This piece carries up to 29 Nm from a hollow shaft to a tooling adapter. The shaft has a 24.98 mm seat, a 24.9 mm nose that stands 4 mm out in front of it, and a 6 mm key whose top lies 15 mm from the axis, and the space between a circlip and the 32 mm inner ring of a bearing is 7 mm long; the fixed housing round the bearing is flush with that ring. The adapter is held by four M6 screws on a 43 mm circle, 30 degrees either side of the line through the key, and located by the shaft's nose and by a 5 mm dowel on that line, on the key's side and 21.5 mm out. Opposite the key, a switch cam 9 mm wide and 2.8 mm thick must lie flush, with an M3 screw 22 mm from the axis. Yearly need: 200.

The flange has only 7 mm of length, so I use heat-treated 42CrMo4: four M6 threads in 6 mm of steel get a full diameter of engagement. The last millimetre is a narrow collar, 30 mm across. It touches only the bearing's inner ring and keeps the turning disc 1 mm off the housing.

The bore is ground to 24.93 mm, a 0.05 mm press on the seat, so the joint has no backlash when the swing reverses. The key clocks the flange and could carry the torque alone: 29 Nm at 13.7 mm is 2,100 N, or about 140 MPa on its side.

A slot 9.1 mm wide and 2.8 mm deep lets the cam lie flush and stops it turning on its single screw. The disc is 55 mm across, turned, with the keyway broached and the holes and slot milled, then blackened.

CAD program (CadQuery, mm):

```python
"""Output flange. z runs along the shaft from the adapter toward the bearing, and the key lies toward +x.

The front faces of the bearing and of the housing's collar round it are at z = -COLLAR_H.
"""

from math import cos, radians, sin
import cadquery as cq

DOWEL_FIT = 0.02  # a dowel's seat is reamed this much under size, the hole that slips over it this much over
EDGE = 0.3  # lead-in of small seats


def polar(radius, angle):
    return radius * cos(radians(angle)), radius * sin(radians(angle))


def corners(x, y):
    return [(x, y), (-x, y), (-x, -y), (x, -y)]


COLLAR_H = 4
FLANGE_D, FLANGE_FACE, FLANGE_T = 55, -11, 6
FLANGE_SEAT_D = 24.98
KEY_W = 6
KEY_ROOF = 15.3
FLANGE_PCD = 43  # four M6 and a 5 dowel; the adapter's pilot is the shaft's nose
FLANGE_SCREWS = corners(*polar(FLANGE_PCD / 2, 30))
FLANGE_BACK = FLANGE_FACE + FLANGE_T
FLANGE_BORE_D = FLANGE_SEAT_D - 0.05  # it slips over the nose, where its key clocks it, before the seat grips
FLANGE_PROFILE = [(FLANGE_D / 2 - EDGE, FLANGE_FACE), (FLANGE_D / 2, FLANGE_FACE + EDGE), (FLANGE_D / 2, FLANGE_BACK - EDGE), (FLANGE_D / 2 - EDGE, FLANGE_BACK), (15, FLANGE_BACK), (15, -COLLAR_H)]
FLANGE_GROOVE = (FLANGE_FACE + 2.4, 2, 52.6)
CAM_W = 9
CAM_T = 2.8
CAM_SCREW_R = 22
CAM_PLAY = 0.1

bore = [(FLANGE_BORE_D / 2, FLANGE_FACE), (FLANGE_BORE_D / 2, -COLLAR_H - EDGE), (FLANGE_BORE_D / 2 + EDGE, -COLLAR_H)]

start, width, floor_d = FLANGE_GROOVE
groove = cq.Workplane("XY", origin=(0, 0, start)).circle(FLANGE_D / 2).circle(floor_d / 2).extrude(width)
keyway = cq.Workplane("XY").box(KEY_ROOF, KEY_W, FLANGE_D, centered=(False, True, True))

cam_slot_l = 2 * (FLANGE_D / 2 - CAM_SCREW_R) + CAM_W + CAM_PLAY

result = (
    cq.Workplane("XZ")
    .polyline([*FLANGE_PROFILE, *reversed(bore)])
    .close()
    .revolve(360, (0, 0), (0, 1))
    .cut(groove)
    .cut(keyway)
    # cam slot
    .copyWorkplane(cq.Workplane("XY", origin=(0, 0, FLANGE_FACE)))
    .pushPoints([(-FLANGE_D / 2, 0)])
    .slot2D(cam_slot_l, CAM_W + CAM_PLAY)
    .cutBlind(CAM_T)
    # M6 screws, dowel and the cam's M3 screw, all through
    .copyWorkplane(cq.Workplane("XY"))
    .pushPoints(FLANGE_SCREWS)
    .hole(6)
    .pushPoints([(FLANGE_PCD / 2, 0)])
    .hole(5 - DOWEL_FIT)
    .pushPoints([(-CAM_SCREW_R, 0)])
    .hole(3)
)
```
